Once a turn, this rotor must push a toy cannon's striker back by 8.5 mm, hold it while a pellet drops in, and let it slip. Along its axis, x points toward the servo. The striker's tooth rests with its face at x = 1, between 5.1 and 10.4 mm from the axis, and its spring resists with 0.9 N, rising to 8.2 N. The housing has a 9.8 mm bearing bore from x = −5.6 to −2.4, then an 18.4 mm chamber to x = 18.7. The servo (600°/s, 220 N mm at stall) drives through a flat horn 1.5 mm thick from x = 16.2, with a 6.8 mm hub and its arm cut at 7 mm radius; its shaft has an M2 thread from x = 17.4. With the spring released, a 2 × 2 mm magnet must face a sensor at x = 0.4, 9.3 mm from the axis and 90° from the tooth, counter-clockwise as seen from the servo; the rotor turns clockwise. Twenty a year, indoors.

A ramp wound round a drum does all three jobs in one turn. It rises over 270°, the last 30° easing into a dwell of 30°, then drops sheer. The climb is 2.1 mm per radian, so the spring asks 8.2 × 2.1 = 17 N mm; friction may double that, far below stall. At 600°/s the dwell lasts 0.05 s, in which a pellet can fall 12 mm.

The cam is solid PETG, less brittle than PLA under the repeated slip, and is printed standing on its journal so that the ramp faces up; the flange juts out 4 mm all round above the bed, and needs support. Its radius of 8.6 mm leaves 0.6 mm in the chamber. The 9.2 mm journal runs in the bore, and the servo's shaft carries the other end.

The trimmed horn lies in a pocket in the hub and turns it by its arm. A screw from the front clamps a 2 mm web against it. The magnet is glued into the rim, set 0.3 mm deep, and marks the stretch after the drop where the spring is released.

The part in build123d (millimetres):

```python
"""Cam. Its z is the x along the axis, with the same zero. The ramp rises, dwells, and ends in a sheer drop; a horn in the hub drives it."""

from build123d import *

PLAY = 0.2  # a side, round the horn; the magnet has half of it
SLIDE = 0.3  # a side, in the cannon's works
LEAD_IN = 0.4
HORN_HUB_D, HORN_TIP_D, HORN_REACH = 6.8, 4.2, 14.8
HORN_TOP = 15
HORN_T = 1.5
CAM_SCREW = (2, 6)
CLEAR_2 = 2.2
STRIKER_FRONT = 1
STROKE = 8.5
CAM_R = 8.6
CAM_CORE_R = 4.6
CAM_FRONT = -5
CAM_FLANGE = -1.8
RAMP_FOOT, RAMP_ANGLE, EASE_ANGLE, DWELL_ANGLE = 0.1, 270, 30, 30  # the ramp eases into a dwell, during which a pellet drops in
HOME_ANGLE = 340  # the cam rests with this angle under the tooth: the striker is uncocked, and shuts the pellets' way in
MAGNET_D, MAGNET_L, MAGNET_X, MAGNET_FACE = 2, 2, 0.4, 8.3  # at home a magnet in the cam's rim faces the sensor, a Hall switch
CAM_HUB_R, CAM_WEB = 7, 2
GUN_SERVO_X = 31.2  # the underside of the servo's mounting ears, from which HORN_TOP is measured
CAM_REAR = GUN_SERVO_X - HORN_TOP + HORN_T
UP_FROM = (Align.CENTER, Align.CENTER, Align.MIN)
MAGNET = Rot(0, 0, HOME_ANGLE + 90) * Location((MAGNET_FACE - MAGNET_L, 0, MAGNET_X), (0, 90, 0))  # in the cam's frame


def both_sides(half):
    return [*half, *((x, -y) for x, y in reversed(half))]


def horn_outline(plane, play=0.0):
    hub, tip = HORN_HUB_D / 2 + play, HORN_TIP_D / 2 + play
    with BuildSketch(plane) as shape:
        Circle(hub)
        Polygon(*both_sides([(0, hub - 0.4), (HORN_REACH, tip)]), align=None)
        with Locations((HORN_REACH, 0)):
            Circle(tip - 0.01)
    return shape.sketch


def ramp_height(angle):
    """An even rise, which a parabola eases into the dwell."""
    climbed = min(angle, RAMP_ANGLE)
    eased = max(climbed - RAMP_ANGLE + EASE_ANGLE, 0)
    return RAMP_FOOT + (STRIKER_FRONT + STROKE - RAMP_FOOT) * (climbed - eased**2 / (2 * EASE_ANGLE)) / (RAMP_ANGLE - EASE_ANGLE / 2)


horn_z, root_z = CAM_REAR - HORN_T, CAM_FLANGE / 2
with BuildPart() as cam:
    for angle in range(0, RAMP_ANGLE + DWELL_ANGLE + 1, EASE_ANGLE // 3):
        with BuildSketch(Plane.XZ.rotated((0, 0, angle))):
            with Locations((CAM_CORE_R - 1, root_z)):
                Rectangle(CAM_R - CAM_CORE_R + 2, ramp_height(angle) - root_z, align=(Align.MIN, Align.MIN))
    loft()
    Cylinder(CAM_R, 2 * CAM_REAR, mode=Mode.INTERSECT)
    with BuildSketch(Plane.XZ):  # journal, flange, core and hub
        Polygon(
            (0, CAM_FRONT), (CAM_CORE_R - LEAD_IN, CAM_FRONT), (CAM_CORE_R, CAM_FRONT + LEAD_IN), (CAM_CORE_R, CAM_FLANGE), (CAM_R, CAM_FLANGE),
            (CAM_R, RAMP_FOOT), (CAM_CORE_R, RAMP_FOOT), (CAM_CORE_R, horn_z - CAM_HUB_R + CAM_CORE_R), (CAM_HUB_R, horn_z), (CAM_HUB_R, CAM_REAR), (0, CAM_REAR),
            align=None,
        )
    revolve(axis=Axis.Z)
    with Locations((0, 0, CAM_FRONT)):
        Cylinder(CAM_SCREW[0] + SLIDE, horn_z - CAM_WEB - CAM_FRONT, align=UP_FROM, mode=Mode.SUBTRACT)
        Cylinder(CLEAR_2 / 2, CAM_REAR - CAM_FRONT, align=UP_FROM, mode=Mode.SUBTRACT)
    extrude(horn_outline(Plane.XY.offset(horn_z), PLAY), amount=HORN_T, mode=Mode.SUBTRACT)
    with Locations(MAGNET):
        Cylinder(MAGNET_D / 2 + PLAY / 2, 2 * MAGNET_L, align=UP_FROM, mode=Mode.SUBTRACT)

result = cam.part
```
